- The pilot of a small submersible sits on this board, across the gap between two desks. It folds back to open the way to the hatch.
- Datum: hinge axis, 10 above the desk tops; x ahead, y across.
- The desks' inner edges are at y = ±210.
- A 12 mm aluminium hinge rod lies along the axis; its pivot blocks leave ±238.3 between them.
- A console on the port desk starts at x = 220, from y = 213 outward.
- A cushion, 340 long and 380 wide, goes on top.
- Pilot: 100 kg, 2 g in a swell.
- Damp, salty air; one a year.

The board is a plain plate of 5052, light to fold and weldable to the aluminium rod. It is 10 thick, which fills the height between the desk tops and the hinge axis, so it lies flat on both desks.

The aft part is 476 wide: it fits between the pivot blocks and rests 28 on each desk. It ends at x = 210, short of the console. From there to x = 380 the board is 400 wide and lies between the desks' edges, 10 clear on each side. The front corners are rounded to 60, for the pilot's legs.

If the aft part alone carried the pilot at 2 g, the bending would be 1,960 N × 420 mm / 4 = 206 N m. Over a plate 204 × 10 that is 61 MPa.

The model, in build123d:

```python
"""Seat. About its rod. Its fore part is narrower, and lies between the desks."""

from build123d import *

WELD_GAP = 0.1
DESK_Y = (210, 560)
THWART = (380, 238, 10)
THWART_ROD = 12


def outline(*corners, mode=Mode.ADD):
    """A polygon in the sketch at hand; a corner's third number is its radius."""
    face = Face(Wire.make_polygon([corner[:2] for corner in corners]))
    for x, y, *radius in corners:
        if radius:
            face = face.fillet_2d(radius[0], [face.vertices().sort_by_distance((x, y, 0))[0]])
    add(face, mode=mode)


(length, wide, thickness), narrow = THWART, DESK_Y[0] - 10
half = [(THWART_ROD / 2 + WELD_GAP, wide), (210, wide, 10), (210, narrow, 10), (length, narrow, 60)]
with BuildPart() as part:
    with BuildSketch():
        outline(*((x, -y, *r) for x, y, *r in half), *half[::-1])
    extrude(amount=-thickness)

result = part.part
```
